Cover the right side of a tow tug, from the swept front to the rear. Datum: centre line (x), front corner line (y), deck top (z).

The outer line runs from the nose, swept 20°, to the corner at x 520, y 0, then straight back to y 1,040. The deck has M6 threads at x/y 264/−73, 434/−11, 501/90, 501/490 and 501/970.

Other covers lap over this one and fasten with M6 screws from outside; nobody can reach behind:
- nose, out to x 200: at x 184, z 73 and 321
- console, above z 403: at z 413, x 228 and 396 on the front, y 200, 570 and 940 on the side
- rear: at x 473, z 36, 366 and 413

The nose's top plate, underside z 415, also reaches x 200. Ballast inside reaches x 480. Splashes and knocks. 60 a year.

One sheet can follow the whole line, so there is no seam to seal: 1.9 mm DC01, laser-cut and folded, then powder coated.

It starts at x 170, 30 mm under the nose cover, bends 70° at the front corner and 90° at the rear, and ends in a 65 mm return that takes the rear screws. At 423 mm high it reaches 20 mm up behind the console. The front top corner is cut 10 mm lower over 42 mm, to pass under the nose's top plate.

Two flanges at the foot, folded first, lie on the deck and take its five screws. They are 30 mm deep, which leaves 10 mm to the ballast.

The lapping covers need ten threads that nobody can hold from behind. The panel has 8.7 mm holes there for clinch nuts, pressed in before it is fitted.

The part in FreeCAD (millimetres):

```python
"""Right panel. Here z is measured from the floor: the deck top is at z 209.05."""

import math
import FreeCAD as App
import Part
from FreeCAD import Vector

UP = Vector(0, 0, 1)
BACK = Vector(0, 1, 0)
RIGHT = Vector(1, 0, 0)


def sin(degrees):
    return math.sin(math.radians(degrees))


def cos(degrees):
    return math.cos(math.radians(degrees))


def tan(degrees):
    return math.tan(math.radians(degrees))


SHEET, SHEET_R = 1.9, 2.5  # covers, and their inside bend radius
SLAB = 19.05
RELIEF = 2
CLEAR = {6: 6.6}
CLINCH = {6: 8.7}  # hole
HALF = 520
REAR = 1040
SWEEP = 20  # of the V front
PANEL_END, WAIST, LAP = 170, 612, 20  # the console starts at the waist and laps the panels
RETURN_X = 455  # where the panels end at the rear
FOOT_FLANGE, FOOT_HOLE = 30, 19
DECK_Z = 190
DECK_TOP = DECK_Z + SLAB


def vee(x, z, out=0.0):
    """The point of the V front at x, moved out square to the face."""
    return Vector(x + out * sin(SWEEP), (x - HALF) * tan(SWEEP) - out * cos(SWEEP), z)


def on_vee(x, z, out=0.0):
    """A place on the V front: a point, and the direction out of the face."""
    return vee(x, z, out), Vector(sin(SWEEP), -cos(SWEEP), 0)


NOSE_SCREWS = [on_vee(184, z, SHEET) for z in (282, 530)]
CONSOLE_SCREWS = [on_vee(x, WAIST + LAP / 2, SHEET) for x in (228, 396)]
CONSOLE_SCREWS += [(Vector(HALF + SHEET, y, WAIST + LAP / 2), RIGHT) for y in (200, 570, 940)]
FOOT_SCREWS = [(vee(x, DECK_TOP + SHEET, -FOOT_HOLE), UP) for x in (270, 440)]
FOOT_SCREWS += [(Vector(HALF - FOOT_HOLE, y, DECK_TOP + SHEET), UP) for y in (90, 490, 970)]
REAR_SCREW_X = RETURN_X + 18
REAR_SCREWS = [(Vector(REAR_SCREW_X, REAR + SHEET, z), BACK) for z in (245, 575)]
TOP_REAR_SCREWS = [(Vector(REAR_SCREW_X, REAR + SHEET, WAIST + LAP / 2), BACK)]
PANEL_NUTS = NOSE_SCREWS + CONSOLE_SCREWS + REAR_SCREWS + TOP_REAR_SCREWS


def holes(places, diameter, depth):
    return [Part.makeCylinder(diameter / 2, depth, point, out * -1) for point, out in places]


def outline(*points):
    """A polygon; a point's third number rounds that corner."""
    flat = [Vector(point[0], point[1], 0) for point in points]
    corners = []
    for k, (here, point) in enumerate(zip(flat, points)):
        if len(point) < 3:
            corners.append((here,))
            continue
        radius = point[2]
        before = (flat[k - 1] - here).normalize()
        after = (flat[(k + 1) % len(flat)] - here).normalize()
        half = before.getAngle(after) / 2
        length = radius / math.tan(half)
        middle = (before + after).normalize() * (radius / math.sin(half) - radius)
        corners.append((here + before * length, here + middle, here + after * length))
    edges = []
    for k, points_here in enumerate(corners):
        edges.append(Part.LineSegment(corners[k - 1][-1], points_here[0]).toShape())
        if len(points_here) == 3:
            edges.append(Part.Arc(*points_here).toShape())
    return Part.Face(Part.Wire(edges))


def folded(points, thickness, radius):
    """The section of a bent sheet: one face follows the points, and the metal lies to their left. All bends turn left; the radius is inside."""
    line = [Vector(point[0], point[1], 0) for point in points]
    ways = [(b - a).normalize() for a, b in zip(line, line[1:])]
    lefts = [Vector(-way.y, way.x, 0) for way in ways]
    face, back = [], []
    for k, (point, before, after) in enumerate(zip(line, lefts[:1] + lefts, lefts + lefts[-1:])):
        other = point + (before + after) * (thickness / (1 + before.dot(after)))
        face.append([point.x, point.y])
        back.append([other.x, other.y])
        if 0 < k < len(line) - 1:
            face[-1].append(radius + thickness)
            back[-1].append(radius)
    return outline(*face, *reversed(back))


def foot_flange(panel, start, end):
    """Folds a flange inward on to the deck, between two points of a right-hand panel's outer face."""
    length = (end - start).Length
    way = (end - start).normalize()
    place = App.Placement(start, App.Rotation(UP.cross(way), UP, way, "ZXY")).toMatrix()
    notch = SHEET_R + 2 * SHEET
    relief = Part.makeBox(SHEET + 2, notch, length + 2 * RELIEF, Vector(-1, 0, -RELIEF))
    section = folded([(0, 2 * notch), (0, 0), (FOOT_FLANGE, 0)], SHEET, SHEET_R)
    flange = section.extrude(Vector(0, 0, length))
    return panel.cut(relief.transformed(place)).fuse(flange.transformed(place)).removeSplitter()


section = folded([vee(PANEL_END, 0), (HALF, 0), (HALF, REAR), (RETURN_X, REAR)], SHEET, SHEET_R)
panel = section.translated(Vector(0, 0, DECK_TOP)).extrude(Vector(0, 0, WAIST + LAP - DECK_TOP))

# passes under the nose top
nose = Part.makeBox(84, 10, 20, Vector(-42, -5, -10))
nose = nose.rotated(Vector(0, 0, 0), UP, SWEEP).translated(vee(PANEL_END, WAIST + LAP))
panel = panel.cut(nose)

panel = foot_flange(panel, vee(235, DECK_TOP), vee(475, DECK_TOP))
panel = foot_flange(panel, Vector(HALF, 50, DECK_TOP), Vector(HALF, REAR - 50, DECK_TOP))
panel = panel.cut(holes(PANEL_NUTS, CLINCH[6], 3 * SHEET))
panel = panel.cut(holes(FOOT_SCREWS, CLEAR[6], SHEET))

result = panel
Part.show(result)
```
